In a small air compressor this crank turns shaft rotation into a 12.2 mm piston stroke, so it carries the connecting rod's bearing 6.1 mm off the shaft's axis. The bearing is 25 × 37 × 7 mm, and its middle lies 4 mm from a shoulder on the shaft; beyond the shoulder the shaft is 9.98 mm in diameter and 20 mm long, with a flat 4 mm from the axis on its last 11 mm. The piston pushes with up to 515 N towards the shaft at up to 1,750 rpm, and the crank must also balance about 55 g acting at the bearing's centre, within 40 mm of the axis and clear of the 7 mm wide rod. Yearly need: 20,000.

The shaft passes right through, so the 515 N presses on a full-length bore and cannot tip the crank. That leaves the eccentric thin on one side: 12.5 − 6.1 − 5 = 1.4 mm, on the side away from the load.

Next to the eccentric a 1 mm step, 28 mm across, stops the bearing's inner ring and keeps the rod off the web. The web is 11 mm thick and carries a 130° counterweight of 28 mm radius. Net of the eccentric I estimate about 340 g mm, which matches 55 g at 6.1 mm.

An M6 set screw comes in through the counterweight onto the shaft's flat. It pulls the loaded side of the bore against the shaft, taking up the 0.02 mm of play.

Sintered steel suits 20,000 a year: the outline, the bore and all levels come from one pressing. Only the screw hole, the reamed bore and the ground eccentric, 25.006 mm for a light press fit, are machined.

CAD program (FreeCAD, mm):

```python
"""Crank. An eccentric with its counterweight. The shaft runs right through, and the set screw draws the loaded side of the bore onto it."""

import math
import FreeCAD as App
import Part
from FreeCAD import Vector

THROW = 6.1
CRANK_T = 11
CRANK_R = 16
WEIGHT_R = 28
WEIGHT_ANGLE = 130
CRANK_BORE = 10
SET_HOLE = 6.5
SET_SUNK = 11
ECCENTRIC_D, ECCENTRIC_L, ECCENTRIC_LEAD, STEP_D, STEP_H = 25.006, 7.5, (0.25, 0.8), 28, 1  # k5 under its bearing
WEB_Z = ECCENTRIC_L + STEP_H
SET_Z = WEB_Z + CRANK_T / 2


def polar(radius, angle):
    return radius * math.cos(math.radians(angle)), radius * math.sin(math.radians(angle))


def crank_web():
    centre = Vector(0, 0, WEB_Z)
    start = Vector(*polar(WEIGHT_R, 180 - WEIGHT_ANGLE / 2), WEB_Z)
    end = Vector(*polar(WEIGHT_R, 180 + WEIGHT_ANGLE / 2), WEB_Z)
    outline = Part.Wire([
        Part.LineSegment(centre, start).toShape(),
        Part.Arc(start, Vector(-WEIGHT_R, 0, WEB_Z), end).toShape(),
        Part.LineSegment(end, centre).toShape(),
    ])
    weight = Part.Face(outline).extrude(Vector(0, 0, CRANK_T))
    hub = Part.makeCylinder(CRANK_R, CRANK_T, Vector(THROW, 0, WEB_Z))
    web = weight.fuse(hub).removeSplitter()
    corners = [e for e in web.Edges if e.BoundBox.ZLength > 1 and abs(e.CenterOfMass.y) > 1]
    return web.makeFillet(2, corners)


def eccentric_profile():
    r, (lead, lead_l) = ECCENTRIC_D / 2, ECCENTRIC_LEAD
    return [(r - lead, 0), (r, lead_l), (r, ECCENTRIC_L)]


profile = [(0, 0), *eccentric_profile(), (STEP_D / 2, ECCENTRIC_L), (STEP_D / 2 + 0.2, WEB_Z), (0, WEB_Z), (0, 0)]
eccentric = Part.Face(Part.makePolygon([Vector(THROW + x, 0, z) for x, z in profile])).revolve(
    Vector(THROW, 0, 0), Vector(0, 0, 1), 360
)
bore = Part.makeCylinder(CRANK_BORE / 2, WEB_Z + CRANK_T)
set_start = Vector(-WEIGHT_R, 0, SET_Z)
set_hole = Part.makeCylinder(6 / 2, WEIGHT_R, set_start, Vector(1, 0, 0))
set_sink = Part.makeCylinder(SET_HOLE / 2, SET_SUNK, set_start, Vector(1, 0, 0))

result = eccentric.fuse(crank_web()).removeSplitter().cut(bore).cut(set_hole.fuse(set_sink)).removeSplitter()
Part.show(result)
```
